Design the rod that carries both wheels of a skateboard truck. All positions are from its middle.

An aluminium hanger is cast round it between ±68.5 mm, then soaked at 535 °C for six hours. The rod must neither slide nor turn in it afterwards. The hanger is thin near the middle, so stay under 9 mm in diameter there. On each side follow a washer, two bearings with 8 mm bores between 69.4 and 93.4 mm, a second washer and a 5/16-24 lock nut, 6.4 mm high, seated at 94.3 mm. Any standard bearing must slip on by hand. The deck above is 203.2 mm wide, and the rod should match it within 1 mm.

A landing puts 2,000 N on each wheel, centred at 81.4 mm. We build 100,000 trucks a year, with one rod in each.

The worst bending is where the rod leaves the casting: 2,000 N x 12.9 mm = 25.8 Nm, which is 526 MPa on 7.94 mm. 42CrMo4 at about 35 HRC, near 1,100 MPa in tension, carries that. It is tempered at 560 °C, so the casting's soak at 535 °C doesn't soften it.

The length is 203.2 mm. Both ends are 7.94 mm, ground to h6, which leaves 0.05 to 0.07 mm of play in a bearing. The middle 70 mm stays at 8.2 mm, as drawn, since it is buried in aluminium and needs no grinding.

Two grooves at ±30 mm, 3 mm wide and 0.5 mm deep, fill with aluminium and stop the rod sliding. The plain length between them takes a rolled knurl against turning.

The threads are 9 mm long, so they start just inside the outer bearing's face and the nut can clamp. The tips have 0.7 mm chamfers.

The part in FreeCAD (millimetres):

```python
"""Axle."""

import FreeCAD as App
import Part
from FreeCAD import Vector

INCH = 25.4
AXLE_D = 5 / 16 * INCH
AXLE_L = 8 * INCH
SHANK_D, SHANK_L, SHANK_LEAD = 8.2, 70, 1  # the middle, deep in the casting, stays unground
GROOVE_D, GROOVE_W, GROOVE_X = 7.2, 3, 30  # two grooves key it in the casting
TIP_CHAMFER = 0.7

# radius and height, from the top end down to the lower side of the upper groove
half = [
    (0, AXLE_L / 2),
    (AXLE_D / 2 - TIP_CHAMFER, AXLE_L / 2),
    (AXLE_D / 2, AXLE_L / 2 - TIP_CHAMFER),
    (AXLE_D / 2, SHANK_L / 2 + SHANK_LEAD),
    (SHANK_D / 2, SHANK_L / 2),
    (SHANK_D / 2, GROOVE_X + GROOVE_W / 2),
    (GROOVE_D / 2, GROOVE_X + GROOVE_W / 2),
    (GROOVE_D / 2, GROOVE_X - GROOVE_W / 2),
    (SHANK_D / 2, GROOVE_X - GROOVE_W / 2),
]
outline = half + [(r, -z) for r, z in reversed(half)]
points = [Vector(r, 0, z) for r, z in outline]
profile = Part.Face(Part.makePolygon(points + points[:1]))

result = profile.revolve(Vector(0, 0, 0), Vector(0, 0, 1), 360)
Part.show(result)
```
